Two beams, one on each side, carry the load deck of a driverless cart and tie its front posts to the tall rear posts that hold a robot arm. Measured from the beam's front end, it rests on 40 mm square steel posts centred at 20 and 226 mm and meets the front face of the rear post at 672 mm. The deck lies 40 mm above the post tops. Deck brackets, with clearance holes for M4, sit against the outer side at 156 and 556 mm, 20 mm below the deck. Two cross beams of 40 mm square tube are welded to the inner side, centred at 306 and 568 mm. A wheel spring's seat hangs underneath at 356 mm on one M4 screw and pushes up with at most 340 N. At worst, one beam takes the whole deck load of 1,000 N between posts, and 200 N m from the rear post. The cart works in a dry hall; 120 beams are needed a year.

The beam has to bridge 426 mm between the middle and rear posts. I use S235 square tube, 40 x 40 x 4 mm, sawn to 672 mm: it fills the height under the deck and welds straight to the posts.

The deck load at mid-span gives 1,000 N x 426 mm / 4 = 107 N m. With 200 N m from the rear post added, the section at the lower hole, about 5,500 mm³, sees 56 MPa. That is far below the 235 MPa yield.

The wall is set by the screws: 4 mm gives an M4 thread one full diameter, so no nuts are needed inside a closed tube. The threads are cut after welding, when the frame no longer moves. The bracket holes are on both sides, although each beam uses only its outer pair, so the same beam fits left and right. The inner pair stays unthreaded: a cross beam covers its rear hole.

The part in CadQuery (millimetres):

```python
"""Deck beam. The deck's brackets are screwed to its sides, and a spring seat under it. Drawn upright: z runs from its front end to the rear, and +y is its underside."""

import cadquery as cq

CORE_Y = 356
TUBE, TUBE_WALL, TUBE_R = 40, 4, 6  # the wall takes one diameter of an M4 thread
BRACKET_Y = 200
SIDES = (1, -1)
THREAD = 4


def rounded_bar(width, r, length):
    """Square bar along z with rounded corners."""
    return cq.Workplane("XY").rect(width, width).extrude(length).edges("|Z").fillet(r)


def make_tube(length):
    """Square tube along z."""
    bore = rounded_bar(TUBE - 2 * TUBE_WALL, TUBE_R - TUBE_WALL, length)
    return rounded_bar(TUBE, TUBE_R, length).cut(bore)


# bracket holes, through both sides
bracket_holes = (
    cq.Workplane("YZ")
    .pushPoints([(0, CORE_Y + end * BRACKET_Y) for end in SIDES])
    .circle(THREAD / 2)
    .extrude(TUBE, both=True)
)

# spring seat hole, in the underside only
seat_hole = (
    cq.Workplane("XZ", origin=(0, TUBE / 2, CORE_Y))
    .circle(THREAD / 2)
    .extrude(TUBE_WALL)
)

result = make_tube(2 * CORE_Y - TUBE).cut(bracket_holes).cut(seat_hole)
```
